In the wrist of a hydraulic manipulator, a pair of link plates turns on a 40 mm pin that also passes through the eye of the pitch cylinder's rod, and this part gives each plate its bearing. Counting outward from the middle, the rod eye ends at 61 mm, the 15 mm link plate starts at 80, and the next link's spacer starts at 96; the bronze bush is 50.08 mm outside and 30 long, with a collar 64 across and 3 thick on its outer end. About 62 kN comes to each side at full pressure with the wrist in mid-range, under a slow rocking motion in dust and mud, and 24 parts a year are enough.

A 15 mm plate is only half as wide as the bush, so the bush needs a seat that reaches past the plate. There is room on the inside, towards the rod eye.

The sleeve runs from 61.5 to 92.5 mm, 31 mm long: 0.5 mm clear of the eye, and 1 mm longer than the bush's body. The collar then ends at 95.5 mm, 0.5 mm short of the spacer. The full 30 mm of bush carries the load, at 62,000 / (40 × 30) = 52 MPa.

It is turned from S355 and welded into the link plate. The outside is 70 mm, which backs the whole 64 mm collar and leaves a 10 mm wall round the bush. The bore is a plain 50 mm, since the bush is pressed in, and 1 mm chamfers at both ends lead it.

The model, in CadQuery:

```python
"""Bow sleeve. z = 0 is its inner end, 61.5 mm out from the middle, and Z points outward."""

import cadquery as cq

LEAD_IN = 1
WRIST_PIN = 40
BUSH_WALL = 5
SHORT_BUSH = 30
WRIST_HUB = 70


def ring(outside, bore, length):
    """A turned sleeve from z = 0 up, with a lead-in at each edge."""
    return (
        cq.Workplane("XY")
        .circle(outside / 2)
        .circle(bore / 2)
        .extrude(length)
        .faces("<Z or >Z")
        .edges()
        .chamfer(LEAD_IN)
    )


result = ring(WRIST_HUB, WRIST_PIN + 2 * BUSH_WALL, SHORT_BUSH + 1)
```
